In each joint of a robotic arm, a slip ring's body turns while its centre must stand still. This small part holds that centre to a fixed circuit board and protects the wires between them. Thirty a year.

Measure from the slip ring's end face, along the axis.

- The still centre is a stub, 3.96 mm across, that projects 4 mm from the face. Twelve thin leads come out of it, a bundle about 3.3 mm thick.
- The circuit board lies square to the axis, from 40 to 41.6 mm. Its hole will be drilled to suit your part.
- A turning sleeve with a 5.6 mm bore surrounds the axis from 0 to 38.4 mm. Nothing may rub on it.

The only load is the slip ring's brush friction, in either direction, at up to 48° a second. The joint is sealed, and there is no room for screws.

With no room for screws, the board end is best soldered, and brass solders readily. Stock C260 tube, 5 mm outside and 4 mm inside, suits both ends, so the part is simply sawn to length and deburred. The bore's edges matter most: a burr there would catch on the stub or cut the leads.

The 4 mm bore slips over the 3.96 mm stub and is glued there. It also leaves room round the 3.3 mm bundle of leads. Outside, 5 mm keeps 0.3 mm clear of the turning sleeve all round. The 0.5 mm wall has ample strength for brush friction.

The tube is 42 mm long. It starts 0.2 mm from the slip ring's face, so it cannot rub on the turning body, and grips 3.8 mm of the stub. At the other end it stands 0.6 mm out of the board, enough for a ring of solder.

The part in CadQuery (millimetres):

```python
"""Lead tube. Soldered into the joint board, it holds the slip ring's rotor still and guards its leads.

The tube's board end is at z = 0, 42.2 mm from the slip ring's face, and z runs toward the slip ring.
SLIP_RING_AT (that face) and LEAD_TUBE_AT (the board end) are places on the joint's axis, from the joint's own origin.
"""

import cadquery as cq

SLIP_RING_AT = 5
SLIP_STUB_D = 4
LEAD_TUBE_D = 5
LEAD_TUBE_AT = -37.2


def make_tube(d, wall, length):
    return cq.Workplane("XY").circle(d / 2).circle(d / 2 - wall).extrude(length)


result = make_tube(LEAD_TUBE_D, (LEAD_TUBE_D - SLIP_STUB_D) / 2, SLIP_RING_AT - 0.2 - LEAD_TUBE_AT)
```
